All electrical units of a vehicle's front bay are wired on a bench and lowered in on one carrier. Positions (x, y) run from its centre, in mm.

- It is held by four M6 screws at (±175, ±150).
- Room: ±215 along x. Along y it must pass between two rails at ±175 on the way in.
- Units on M4 screws, placed for short cables: two motor drivers at (-138, ±13) and (-138, ±131); contactor (60, 67) and (60, 133); radio (155, -130) and (155, -30); horn (158, 45) and (158, 111); power plug (70, -20) and (70, 40); connector (121, 117) and (121, 161); mounting rail (-40, ±140).
- A circuit board stands on six press-in M3 posts for 4.2 mm holes, at x 18 and 118, y -142, -88 and -34.
- The units weigh about 3.5 kg. Their metal cases should be earthed through the carrier.
- Units are changed from above, with nothing reachable below.
- 300 a year.

Nothing can be reached from below once the carrier is in, so the M4 screws need their threads in the plate itself. That sets the thickness: 4 mm gives an M4 screw between five and six turns. The plate is then stiff enough for 3.5 kg without bent edges, and it stays flat, 380 × 340 mm with R8 corners. This takes in the outermost holes and passes between the rails with 5 mm to spare on each side.

I use galvanised sheet. It needs no paint, and its bare zinc can earth the metal cases through their feet and screws. Coating would have to be masked at sixteen places.

The outline and holes are laser-cut, and the sixteen M4 holes are then tapped. The six holes for the board's posts are drilled to 4.2 mm, since a press fit needs a truer hole than the laser leaves. Four 6.6 mm holes take the M6 screws.

The model, in build123d:

```python
"""Electrical plate. x runs forward from the vehicle's drive axle, so the plate's centre lies at (510, 0); z = 0 is its underside."""

from build123d import *

SIDES = (-1, 1)  # right, left
CLEAR = {3: 3.4, 4: 4.5, 5: 5.5, 6: 6.6, 8: 9, 10: 11}


def grid(x, y, dx, dy):
    """The four corners of a hole pattern about (x, y)."""
    return [(x + i * dx / 2, y + j * dy / 2) for i in SIDES for j in SIDES]


PLATE_X = 510
PLATE = (380, 340)
PLATE_T = 4
PLATE_SCREWS = grid(PLATE_X, 0, 350, 300)
DIN_X = 470
BOARD_AT = (578, -88)
BOARD_HOLES = [(s * 50, k * 54) for s in SIDES for k in (-1, 0, 1)]
DRIVER_SPAN, DRIVERS = 118, [(372, s * 72) for s in SIDES]
CONTACTOR_SPAN, MAIN_CONTACTOR, CHARGE_CONTACTOR = 66, (570, 100), (-295, 120)
RADIO_SPAN, RADIO = 100, (665, -80)
HORN_SPAN, HORN = 66, (668, 78)
FUSE_SPAN, FUSE = 84, (-365, 85)
PLUG_SPAN, PLUG, LID_PLUG = 60, (-315, -80), (580, 10)  # LID_PLUG is this plate's power plug; its loose half draws off forward, between radio and horn
CONNECTOR_SPAN, LID_CONNECTOR = 44, (631, 139)
DIN_SCREWS = [(DIN_X, s * 140) for s in SIDES]
PLATE_UNITS = [*((p, DRIVER_SPAN) for p in DRIVERS), (MAIN_CONTACTOR, CONTACTOR_SPAN), (RADIO, RADIO_SPAN), (HORN, HORN_SPAN), (LID_PLUG, PLUG_SPAN), (LID_CONNECTOR, CONNECTOR_SPAN)]
FLOOR_UNITS = [(CHARGE_CONTACTOR, CONTACTOR_SPAN), (FUSE, FUSE_SPAN), (PLUG, PLUG_SPAN)]
PLATE_UNIT_SCREWS, FLOOR_UNIT_SCREWS = ([(x, y + s * span / 2) for (x, y), span in units for s in SIDES] for units in (PLATE_UNITS, FLOOR_UNITS))


def holes(points, d, depth=None, on=Location()):
    """Holes square to the plane that on places."""
    with Locations(*(on * Pos(*p) for p in points)):
        Hole(d / 2, depth)


BOARD_POSTS = [(BOARD_AT[0] + x, BOARD_AT[1] + y) for x, y in BOARD_HOLES]

with BuildPart() as plate:
    with BuildSketch():
        with Locations((PLATE_X, 0)):
            RectangleRounded(*PLATE, 8)
    extrude(amount=PLATE_T)
    holes(PLATE_SCREWS, CLEAR[6])
    holes(PLATE_UNIT_SCREWS + DIN_SCREWS, 4)
    holes(BOARD_POSTS, 4.2)

result = plate.part
```
